- Purpose: carries the fixed bearing of a vertical ball screw, and passes its thrust to an upright plate.
- Datum: the screw's axis, and the seat on which the bearing unit's flange rests.
- Bearing unit: flange 42 mm square, above the seat; body Ø34 mm, reaching 17 mm below it; four M4 screws from above on a 21 mm radius, at 45° to the plate.
- Upright plate: 12 mm thick, its face 46 mm from the axis. It has two Ø5.5 mm holes, 18 mm to each side of the axis and 6 mm below the seat.
- A lock nut turns directly under the bearing's body.
- Thrust: 181 N in steady work, 540 N at the motor's peak, up or down.
- Room: a cover stands 33 mm in front of the axis and 30 mm to one side.
- Need: 40 a year, indoors, under a cover.

The thrust acts 46 mm from the plate, so the shelf is a short cantilever. At 540 N the moment is 24,800 N mm. A section 56 mm wide and 12 mm thick takes it at 18 MPa.

The joint decides more than the section does. The holes sit 6 mm below the seat, halfway through a 12 mm shelf, so the two M5 screws have a lever of only about 6 mm. Each sees 540 × 46 / 6 / 2 = 2.1 kN at peak, which a well-tightened M5 holds. They enter the rear edge in threads 14 mm deep.

Milling from 6061 suits this. The seat must be square to the edge that meets the plate, and the Ø34 bore square to the seat. The bore has a 0.5 mm lead-in, and four M4 threads surround it. The bearing's body comes out 5 mm below, so the lock nut turns free. At 56 × 74 mm the shelf stays inside the cover.

The model, in build123d:

```python
"""Bearing shelf. The screw's axis is the z axis, and the plate lies toward +y. The underside is z = 0, so the seat is at z = 12."""

from functools import cache
from math import cos, radians, sin, tan
from build123d import *

def polar(r, angle):
    return r * cos(radians(angle)), r * sin(radians(angle))


def ring(r, count, start=0):
    return [polar(r, start + 360 * k / count) for k in range(count)]


def both(size):
    return -size, size


PITCH = {3: 0.5, 4: 0.7, 5: 0.8, 6: 1, 8: 1.25, 10: 1.5, 12: 1.75}  # ISO metric coarse
DRILL_POINT = 118
LEAD_IN = 0.5
DOWN = (0, 0, -1)
FORE = (0, -1, 0)
HANGING = (Align.CENTER, Align.CENTER, Align.MAX)
LIFT_FACE = 46
SHELF_T, SHELF_W, SHELF_FRONT, SHELF_SCREWS = 12, 56, -28, both(18)
SUPPORT_D = 34
SUPPORT_HOLES = ring(21, 4, 45)


def toward(way, points):
    """A place at each point, with its -z along way."""
    return [Plane(origin=p, z_dir=-Vector(way)).location for p in points]


def boss(way, points, d, length, mode=Mode.ADD):
    """A round from each point along way."""
    with Locations(*toward(way, points)):
        Cylinder(d / 2, length, align=HANGING, mode=mode)


def drill(way, points, d, depth):
    boss(way, points, d, depth, Mode.SUBTRACT)


def through(points, d, plane=Plane.XY):
    """Holes through everything, square to the plane."""
    with Locations(*[plane.location * Pos(x, y) for x, y in points]):
        Hole(d / 2)


def tap(way, points, m, depth):
    """Blind threads, drilled three pitches deeper."""
    core, deep = (m - PITCH[m]) / 2, depth + 3 * PITCH[m]
    drill(way, points, m, depth)
    drill(way, points, 2 * core, deep)
    with Locations(*[place * Pos(0, 0, -deep) for place in toward(way, points)]):
        Cone(0, core, core / tan(radians(DRILL_POINT / 2)), align=HANGING, mode=Mode.SUBTRACT)


def sink(way, points, d, mouth):
    """90 degree countersinks on holes of diameter d."""
    with Locations(*toward(way, points)):
        Cone(d / 2, mouth / 2, (mouth - d) / 2, align=HANGING, mode=Mode.SUBTRACT)


def outline(points, radius=0, plane=Plane.XY):
    """A polygon with rounded corners."""
    with BuildSketch(plane) as sketch:
        turning = sum(a[0] * b[1] - a[1] * b[0] for a, b in zip(points, [*points[1:], points[0]]))
        Polygon(*(points if turning > 0 else points[::-1]), align=None)
        if radius:
            fillet(sketch.vertices(), radius)
    return sketch.sketch


def oblong(xs, ys, radius=0, plane=Plane.XY):
    return outline([(xs[0], ys[0]), (xs[1], ys[0]), (xs[1], ys[1]), (xs[0], ys[1])], radius, plane)


def lift_shelf(bore, holes, d):
    with BuildPart() as shelf:
        extrude(oblong(both(SHELF_W / 2), (SHELF_FRONT, LIFT_FACE), 3), amount=SHELF_T)
        Hole(bore / 2)
        sink(DOWN, [(0, 0, SHELF_T)], bore, bore + 2 * LEAD_IN)
        through(holes, d)
        tap(FORE, [(x, LIFT_FACE, SHELF_T / 2) for x in SHELF_SCREWS], 5, 14)
    return shelf.part


@cache
def make_bearing_shelf():
    return lift_shelf(SUPPORT_D, SUPPORT_HOLES, 4)


result = make_bearing_shelf()
```
